Heating rods are changed through slots in the lid of a vacuum furnace, and each slot needs a raised seat for its bolted cover. The slot is 80 x 480 with 5 mm corners, in a lid 8 thick to which the seat is welded. The cover is a flat plate 132 x 532 and 6.35 thick, held by twelve M6 x 16 bolts: two rows 114 apart, six in each at a pitch of 102.8, all centred on the slot. A 5 mm silicone cord, joined to a ring, makes the joint tight. Pressure runs from full vacuum to 0.2 bar above atmosphere, which lifts the cover with about 0.9 kN. The seat may rise at most 20 above the lid. At two a furnace, 120 are made each year.

Tightness rests on a flat face, and welding to an 8 mm lid will distort it. So the rim is laser cut from 15.88 mm S355 plate, welded on, and only then faced to 15 and grooved.

Its outline is the cover's, 132 x 532, and its opening the slot's, which leaves a land of 26. The groove runs 3.5 outside the opening, 6.6 wide and 3.8 deep. There the 5 mm cord is squeezed by 24% and fills 78% of the space, so the cover can close metal to metal.

The bolts stand outside the cord, where their threads cannot leak. A 16 long bolt reaches 9.65 into the rim. The tapped holes are 13 deep, which leaves room below the bolt and 2 of metal above the lid, of which the drill's point takes 1.5. Under 0.9 kN each bolt carries only 75 N. The squeezed cord adds more: at roughly 3 N a millimetre its 1150 mm push with 3.5 kN, or 290 N a bolt. The sum of some 0.36 kN is still little for an M6, which is tightened to several kilonewtons.

CAD program (OpenSCAD, mm):

```openscad
// Port rim.

$fn = 96;

OPENING_R = 5;
// WELL is the slot in the lid, WELL_PLATE the outline of its cover and of this rim
PORT_RIM_T = 15;
PORT_TAPPED = 13;
CORD_GROOVE = [6.6, 3.8];  // width, depth
CORD_WALL = 3.5;
CORD_R = 10;
WELL = [80, 480];
WELL_LAND = 26;
WELL_EDGE = 9;
WELL_BOLTS = [2, 6];
WELL_PLATE = [WELL[0] + 2 * WELL_LAND, WELL[1] + 2 * WELL_LAND];
eps = 0.01;

function grid(dx, dy, nx = 2, ny = 2) =
    [for (i = [0 : nx - 1], j = [0 : ny - 1]) [(i - (nx - 1) / 2) * dx, (j - (ny - 1) / 2) * dy]];

// Evenly spaced places round the rim of a rectangular plate.
function bolt_ring(plate, edge, count) =
    let (w = plate[0] - 2 * edge, h = plate[1] - 2 * edge)
    [for (p = grid(w / (count[0] - 1), h / (count[1] - 1), count[0], count[1]))
        if (abs(p[0]) > w / 2 - 1 || abs(p[1]) > h / 2 - 1) p];

module rounded_rectangle(w, h, radius) {
    offset(r = radius)
        square([w - 2 * radius, h - 2 * radius], center = true);
}

// A rectangular ring round an opening w x h.
module band(w, h, radius, wide) {
    difference() {
        rounded_rectangle(w + 2 * wide, h + 2 * wide, radius + wide);
        rounded_rectangle(w, h, radius);
    }
}

module open_frame(size, land, t) {
    linear_extrude(height = t)
        difference() {
            rounded_rectangle(size[0], size[1], OPENING_R);
            rounded_rectangle(size[0] - 2 * land, size[1] - 2 * land, OPENING_R);
        }
}

module grooved_rim(size, land, t) {
    inset = land - CORD_WALL;  // from the plate's edge to the groove's inner wall
    difference() {
        open_frame(size, land, t);
        translate([0, 0, t - CORD_GROOVE[1]])
            linear_extrude(height = CORD_GROOVE[1] + eps)
                band(size[0] - 2 * inset, size[1] - 2 * inset, CORD_R, CORD_GROOVE[0]);
    }
}

difference() {
    grooved_rim(WELL_PLATE, WELL_LAND, PORT_RIM_T);
    for (p = bolt_ring(WELL_PLATE, WELL_EDGE, WELL_BOLTS))
        translate([p[0], p[1], PORT_RIM_T - PORT_TAPPED])
            cylinder(h = PORT_TAPPED + eps, r = 6 / 2);  // M6, blind
}
```
